To change a worn grinding spindle on site, the customer must loosen and retighten a clamp ring, and this hand tool does it; one goes with each attachment, 100 a year. The ring is 70 mm across, with a knurled band 15 mm wide and four radial holes, 6 mm across and 3.5 mm deep, spaced at 90°; a 112 mm drum begins 25 mm behind the holes' centres. Tightening takes an estimated 30 N m, by hand, with oil and grit about, and the tool is stored hanging on a 9 mm wide saddle of 35 mm radius.

A hook spanner slips on from the side. Its jaw has the ring's 35 mm radius and wraps 130° of it, and a 5 mm dowel pressed through the jaw stands 3 mm into a 3.5 mm hole. The dowel sits at mid-thickness, so the spanner turned over works the other way.

The profile is laser cut from 8 mm plate, which fits the saddle and the knurled band. Only the dowel's hole is drilled and reamed. The band is 10 mm wide and curves away into a short, plain handle.

Pulled 5 mm short of its tip, 93 mm from the ring's axis, the handle needs a firm 323 N for 30 N m. The weakest section is in the jaw, where the ring bears on it some 35° round from the handle, 85 mm from the line of the pull: 323 x 85 / 133 = 206 MPa in the full 8 x 10 mm of steel. The dowel's hole leaves only 3 x 10 mm, but the dowel's 896 N pulls just 6.5 mm off the middle there: 896 x 6.5 / 50 + 896 / 30 = 146 MPa. Mild steel yields at about 235 MPa, too close for a hand that pulls harder, so I use 42CrMo4 in its tempered state. It is blackened.

The handle has no dowels. Standing 3 mm out of the hollow edge, the very edge the hand pulls on, they would dig into it at 323 N. A dowel hole near the handle's root would also leave only 3 x 10 mm of steel, at 323 x 61.5 / 50 = 397 MPa; the full 8 x 10 mm there sees only 323 x 61.5 / 133 = 149 MPa.

The model, in build123d:

```python
"""Spanner."""

from math import cos, radians, sin
from build123d import *

CLAMP_D = 70
JAW_R, SPANNER_W, SPANNER_T, JAW_ANGLES, GRIP_R, GRIP_ARC = CLAMP_D / 2, 10, 8, (100, 230), 85, 48
SPANNER_PIN_D = 4.98  # a press fit for a dowel of 5 m6


def polar(r, angle):
    return r * cos(radians(angle)), r * sin(radians(angle))


def on_rim(d, z, angles):
    return [Plane((*polar(d / 2, a), z), x_dir=(0, 0, 1), z_dir=(*polar(1, a), 0)) for a in angles]


GRIP_CENTRE = polar(JAW_R + SPANNER_W / 2 + GRIP_R, JAW_ANGLES[0])
SPANNER_PIN_AT = on_rim(2 * (JAW_R + SPANNER_W), SPANNER_T / 2, [JAW_ANGLES[1] - 9])


def turned(corners, mode=Mode.ADD, at=Plane.XY):
    """Revolves what lies between an outline and the axis."""
    corners = [c for k, c in enumerate(corners) if c not in corners[:k]]
    ends = [(0, corners[-1][1]), (0, corners[0][1])]
    with BuildSketch(Plane(at.origin, x_dir=at.x_dir, z_dir=-at.y_dir)) as section:
        Polygon(*[(d / 2, z) for d, z in corners + [e for e in ends if e not in corners]], align=None)
    revolve(section.sketch, Axis(at.origin, at.z_dir), mode=mode)


def bored(corners, at=Plane.XY):
    turned(corners, Mode.SUBTRACT, at)


def rod(d, z0, z1):
    return [(d, z0), (d, z1)]


with BuildPart() as part:
    with BuildSketch():
        with BuildLine(mode=Mode.PRIVATE) as spine:
            CenterArc((0, 0), JAW_R + SPANNER_W / 2, JAW_ANGLES[0], JAW_ANGLES[1] - JAW_ANGLES[0])
            CenterArc(GRIP_CENTRE, GRIP_R, JAW_ANGLES[0] + 180, GRIP_ARC)
        SlotArc(spine.wire(), SPANNER_W)
    extrude(amount=SPANNER_T, dir=(0, 0, 1))
    for place in SPANNER_PIN_AT:
        bored(rod(SPANNER_PIN_D, 0, -SPANNER_W - 1), place)

result = part.part
```
